- Three per servo, 150,000 a year. Each holds one end of a fixed gear pin in a moulded nylon housing.
- Pin: hardened and ground, 1.99 mm; it must slide in by hand with next to no play.
- Housing: a blind round seat of 3.6 mm in a boss of about 6 mm, 1.55 mm deep from the boss's face. The seat's size varies by ±0.04 mm.
- A gear turns on the pin in front of the boss. Its steel end face may run against this part but must stay at least 0.2 mm off the nylon.
- Worst radial load: about 200 N from the pin, at full load.
- Greased, pressed in at a bench, never removed.

Straight in nylon, a 2 mm pin would press with 200 / (2 x 1.55) = 65 MPa and soon work its hole oval. A bush of 3.6 mm spreads the load over 1.8 times the width and gives the pin a metal bore.

It is turned from brass bar, which is quick at 150,000 a year and makes a good thrust face for a steel gear. The bore is reamed to 2.00 mm, 0.01 mm over the pin, with a small lead-in at both mouths.

Outside it is knurled to 3.70 mm, to bite into the nylon. A knurl of 3.64 mm would be too small: the largest seat is 3.64 mm too, so there it would have no bite, and the bush could turn or drop out. At 3.70 mm it is 0.06 mm over the largest seat and 0.14 mm over the smallest. One end has a 0.3 mm chamfer to start it straight under a hand press. At 1.8 mm long it bottoms in the seat and stands 0.25 mm proud, so the gear runs on brass and never reaches the boss.

The model, in CadQuery:

```python
"""Pin bush. Knurled outside, which is drawn as a plain cylinder.

z = 0 is the chamfered end, on the seat's floor, 1.55 mm below the boss's face."""

import cadquery as cq

BUSH_D = 3.6
BUSH_L = 1.8
PIN_BORE = 2.0
KNURL_PRESS = 0.10  # over the nominal seat; 0.06 is left in the largest
EDGE = 0.15  # lead-in of the bore; the outer chamfer is twice this

bush = (
    cq.Workplane("XY")
    .circle((BUSH_D + KNURL_PRESS) / 2)
    .extrude(BUSH_L)
    .faces("<Z")
    .edges()
    .chamfer(2 * EDGE)
)

# A through bore with a lead-in at both mouths.
bush = (
    bush.faces(">Z")
    .workplane()
    .hole(PIN_BORE)
    .edges(cq.selectors.RadiusNthSelector(0))
    .chamfer(EDGE)
)

result = bush
```
